This is the left flank of a small indoor robot, 5,000 a year, and it carries a motor, a light sensor, one end of the nose axle and the contact for a whisker. Measured forward/down in mm from the upper rear corner of its inner face, the top board is soldered along the upper edge as far as 78, in five seams, each 3.6 mm long, about 3.4, 25.5, 33.6, 58.5 and 72, each a circuit of its own with a via; a 1.6 mm bulkhead, 17.5° off square, has a 4.8 mm tab whose front face arrives at 47.2/11.2; the 0.9 mm axle is at 84.2/2.5, the whisker, set with a 3.2 mm sleeve, at 76.2/3.5, and the sensor's 0.5 mm leads lie 5.1 apart about 65.3/5.5, on a line turned 25° from straight down, the upper one forward. The motor's 12 x 17.5 tape is centred at 9.8/16.1, turned 14.5°, its 0.6 mm leads pass at 4.9/5.4 and 15.6/4.6, the battery pushes it outward with 10 N, and the floor runs from 45/24.7 to 87/6.6.

The flank has to conduct as well as carry, so it is a 1.6 mm FR4 circuit board, etched and routed.

The rear corner is a square ear, 12 mm wide and 25.5 mm deep, raked 14.5 degrees to match the tape. The tape runs 0.5 mm past its rear edge and 1.3 mm past its lower end, so 11.5 x 16.2 mm of it, 89%, sticks to the board, and the battery's push keeps that pressed on. The battery's 10 N acts about 13 mm below the upper edge, and above the ear only the seam at 3.4 holds the board. If only its 3.6 mm of board width takes it, the stress is 10 x 13 / (3.6 x 1.6² / 6) = 85 MPa, about a quarter of what FR4 bears in bending. The seam's solder would creep under that alone, so the bulkhead has to hold the flank too: its two 3.2 mm fillets of solder, on average 11 mm below the edge, then take 10 x 13 / 11 = 12 N, which is under 2 MPa. Ahead of the ear the belly curves up toward the nose and stays more than 2 mm off the floor.

The bulkhead's tab passes through at 17.5 degrees and needs 2.18 mm, so its slot is 2.3 mm wide, turned 5 degrees to follow the crossing.

The whisker's hole is 3.3 mm, to take the 3.2 mm setting sleeve, and its plated rim is the contact. The motor's lead holes are 1 mm, wide enough for both wires to find them before the tape touches.

The model, in CadQuery:

```python
"""Left board. The origin is the upper rear corner of its inner face; forward is -x, down is -y, and the outer face is at z = 1.6."""

import math
import cadquery as cq

LEFT = 1
BOARD = 1.6
GRID = 2.54
REAR_HALF, REAR_Y = 23, -1.5
NOSE_HALF, NOSE_Y = 5.5, -78
PIN_HOLE = 0.8
VIA_HOLE = 0.5
LEAN = 30  # outward from the top board's normal
SEAM_Z = 0.4
EAR_RAKE, EAR_DEPTH, EAR_WIDTH = 14.5, 25.5, 12  # the square corner that carries the motor
NOTCH = (18.1, 20.4)
BELLY = [(30, 22.7), (45, 20.4), (87, 2.6)]
SNOUT_FROM, SNOUT = 78, (86.7, 1.8)
WHISKER_HOLE, WHISKER_HOLE_AT = 3.3, (76.2, 3.5)
AXLE_HOLE, AXLE_AT = 1.1, (84.2, 2.5)
MOTOR_HOLES = {"rear": (4.9, 5.4), "front": (15.6, 4.6)}
MOTOR_HOLE = 1  # wide, so that both leads find their holes before the tape touches
EYE_AT, EYE_SKEW = (65.3, 5.5), 25
SEAMS = {"junction": (4, 1.3, 3.4), "contact": (25.5, 1.5, 25.5), "eye": (35.3, 1.8, 33.6), "motor": (58.5, 1.3, 58.5), "supply": (73.3, 1.3, 72)}
BULKHEAD_Y, BULKHEAD_TILT = -45.6, 13  # the bulkhead's tilt from the top board's normal, which sets it square to the battery
TAB_WIDTH, TAB_PLAY, ROUTER = 4.8, 0.1, 1
SIDE_TAB_DOWN = 11.2
SIDE_SLOT = 2.3
EYE_PITCH = 2 * GRID
X, Y, Z = cq.Vector(1, 0, 0), cq.Vector(0, 1, 0), cq.Vector(0, 0, 1)


def sin(degrees):
    return math.sin(math.radians(degrees))


def cos(degrees):
    return math.cos(math.radians(degrees))


def tan(degrees):
    return math.tan(math.radians(degrees))


TAPER = math.degrees(math.atan2(REAR_HALF - NOSE_HALF, REAR_Y - NOSE_Y))


def side_axes(hand):
    """Along the seam to the nose, down the side board, and out of its face."""
    along, across = cq.Vector(-hand * sin(TAPER), -cos(TAPER), 0), cq.Vector(hand * cos(TAPER), -sin(TAPER), 0)
    return along, across * sin(LEAN) - Z * cos(LEAN), across * cos(LEAN) + Z * sin(LEAN)


def on_side(hand, a, b, proud=0):
    """A point of a side board, proud of its inner face."""
    along, down, out = side_axes(hand)
    return cq.Vector(hand * REAR_HALF, REAR_Y, SEAM_Z) + along * a + down * b + out * proud


def side_xy(hand, a, b):
    """The same point in that side board's own sketch."""
    return -hand * a, -b


def on_ear(ahead, drop):
    """A side board's point, from the rear edge and down along it."""
    return ahead * cos(EAR_RAKE) + drop * sin(EAR_RAKE), drop * cos(EAR_RAKE) - ahead * sin(EAR_RAKE)


def eye_pin(sign):
    """The eye's upper (1) or lower (-1) lead on a side board."""
    return EYE_AT[0] + sign * EYE_PITCH / 2 * sin(EYE_SKEW), EYE_AT[1] - sign * EYE_PITCH / 2 * cos(EYE_SKEW)


BULKHEAD_BACK = Y * cos(BULKHEAD_TILT) - Z * sin(BULKHEAD_TILT)
BULKHEAD_MIDDLE = cq.Vector(0, BULKHEAD_Y - BOARD / 2 * tan(BULKHEAD_TILT), 0)
BULKHEAD = cq.Plane(BULKHEAD_MIDDLE - Y * (BOARD / 2 / cos(BULKHEAD_TILT)), xDir=X, normal=BULKHEAD_BACK)


def seam_at_bulkhead(b, behind=0, proud=0):
    """How far along the seam the bulkhead crosses a side board, behind the bulkhead's front face."""
    return (behind - (on_side(LEFT, 0, b, proud) - BULKHEAD.origin).dot(BULKHEAD_BACK)) / side_axes(LEFT)[0].dot(BULKHEAD_BACK)


SIDE_SLOT_SKEW = math.degrees(math.atan(seam_at_bulkhead(1) - seam_at_bulkhead(0)))
SIDE_SLOT_AT = (seam_at_bulkhead(SIDE_TAB_DOWN) - SIDE_SLOT / 2 / cos(SIDE_SLOT_SKEW), SIDE_TAB_DOWN)


def tab_slot(width):
    """Along x. The router runs out into each corner, so that the tab's square edges fit."""
    length, inset = TAB_WIDTH + 2 * TAB_PLAY, ROUTER / 3
    return (
        cq.Workplane("XY")
        .rect(length, width)
        .extrude(BOARD)
        .rarray(length - 2 * inset, width - 2 * inset, 2, 2)
        .circle(ROUTER / 2)
        .extrude(BOARD)
    )


def arc_middle(level, end):
    """The middle of the arc between two points that runs parallel to the seam at the first."""
    along, down = end[0] - level[0], end[1] - level[1]
    chord = math.hypot(along, down)
    return level[0] + math.copysign(chord / 2, along), level[1] + chord / 2 * down / (chord + abs(along))


def side_board(hand):
    def at(point):
        return side_xy(hand, *point)

    slot = (
        tab_slot(SIDE_SLOT)
        .rotate((0, 0, 0), (0, 0, 1), 90 - hand * SIDE_SLOT_SKEW)
        .translate((*at(SIDE_SLOT_AT), 0))
    )
    return (
        cq.Workplane("XY")
        .moveTo(*at((SNOUT_FROM, 0)))
        .lineTo(0, 0)
        .lineTo(*at(on_ear(0, EAR_DEPTH)))
        .lineTo(*at(on_ear(EAR_WIDTH, EAR_DEPTH)))
        .lineTo(*at(NOTCH))
        .threePointArc(at(arc_middle(BELLY[0], NOTCH)), at(BELLY[0]))
        .tangentArcPoint(at(BELLY[1]), relative=False)
        .tangentArcPoint(at(BELLY[2]), relative=False)
        .lineTo(*at(SNOUT))
        .threePointArc(at(arc_middle((SNOUT_FROM, 0), SNOUT)), at((SNOUT_FROM, 0)))
        .close()
        .extrude(BOARD)
        .cut(slot)
    )


hand = LEFT

holes = [
    (WHISKER_HOLE, [WHISKER_HOLE_AT]),
    (AXLE_HOLE, [AXLE_AT]),
    (MOTOR_HOLE, MOTOR_HOLES.values()),
    (PIN_HOLE, [eye_pin(1), eye_pin(-1)]),
    (VIA_HOLE, [(a, inset) for a, inset, _ in SEAMS.values()]),
]
board = side_board(hand)
for diameter, places in holes:
    board = board.pushPoints([side_xy(hand, *place) for place in places]).circle(diameter / 2).cutBlind(BOARD)

result = board
```
